The mast of an indoor robot is a thin-walled aluminium column on a flat aluminium foot. Two of these parts, one from the front and one from the rear, enclose the column's lowest end and stiffen the joint.

- Column: 152 × 45 outside, with 1.9 walls. Its rear corners are bent, with a radius of 3.8 outside. A flat plate closes its front; over the lowest 40 this is 150 wide, with square edges. Take its centre and the foot's top face as datum, in mm.
- On each broad side, three upright ribs, 40 high and reaching 22 out, stand on the foot at x −49, 0 and 49. They press against this part.
- A press on the screen bends the joint with 65 N m, fore and aft.
- The two parts must not touch each other before they touch the column.
- The joint is permanent and in plain view.
- 600 a year, two to a robot. Dry, indoors.

The column itself is hardly stressed, at about 5 MPa. The weak point is local: 65 N m over the 93 between the ribs' outer ends is 700 N a side, or about 230 N up or down at each rib's outer end. At 22 from the wall that is 5.1 N m, which the rib passes on over its height of 40: a push of at least 130 N at one end and as much pull at the other, on a flat wall of 1.9. A second layer of the same sheet doubles that wall and spreads the push. The pull would lift this layer off the column, so its top edge must be welded to the column at each rib, and its lower edge to the foot.

The part is a shallow channel of 5052, 156 wide and 40 high, as tall as the ribs. It is laser cut, folded twice, welded in place and powder coated with the mast. Inside it measures 152.2, so it slips over the column with 0.1 on each side.

Its flanges are 24 high outside and end 0.4 short of the column's middle. Two parts therefore leave a 0.8 gap, enough for 0.2 on each flange and 0.3 on the column's depth. A 0.2 gap is too little: a folded flange can come out 0.2 long, and two such flanges meet before the parts touch the column. Front and rear use the same piece, turned round. The rear one pulls up against its broad face, but the front one can't while the column's front plate is square: the square edges of the column's front plate reach 0.8 into its bends, which are 1.9 inside, and hold it 0.18 off. The column's designer is therefore asked for a 1 mm chamfer on those two edges over the lowest 40, with the column's weld there dressed down to it, before this part goes on. The plate's flat face then ends 74 from the middle and the bend starts at 74.2, so the front one pulls up too, with the same shape as the rear one. A 4 mm hole in each flange takes a plug weld into the column's narrow side.

The part in CadQuery (millimetres):

```python
"""Mast socket. Half of the band round the column's foot, with a plug-weld hole in each flange."""

import cadquery as cq

SKIN = 1.9
COLUMN = (152, 45)
SOCKET_H = 40
SOCKET_PLUG = 4


def channel(size, depth, height):
    """Rear and sides of a mast section."""
    x, y = size
    outside = (
        cq.Workplane("XY", origin=(0, -y / 2, 0))
        .box(x, depth, height, centered=(True, False, False))
        .edges("|Z and <Y")
        .fillet(2 * SKIN)
    )
    inside = (
        cq.Workplane("XY", origin=(0, -y / 2 + SKIN, 0))
        .box(x - 2 * SKIN, depth, height, centered=(True, False, False))
        .edges("|Z and <Y")
        .fillet(SKIN)
    )
    return outside.cut(inside)


SOCKET = (COLUMN[0] + 2 * SKIN + 0.2, COLUMN[1] + 2 * SKIN)

socket = channel(SOCKET, SOCKET[1] / 2 - 0.4, SOCKET_H)  # leaves 0.8 between the two parts, so that they meet the column first
plugs = (
    cq.Workplane("YZ")
    .moveTo(-SOCKET[1] / 4 + SOCKET_PLUG, SOCKET_H / 2)
    .circle(SOCKET_PLUG / 2)
    .extrude(SOCKET[0], both=True)
)

result = socket.cut(plugs)
```
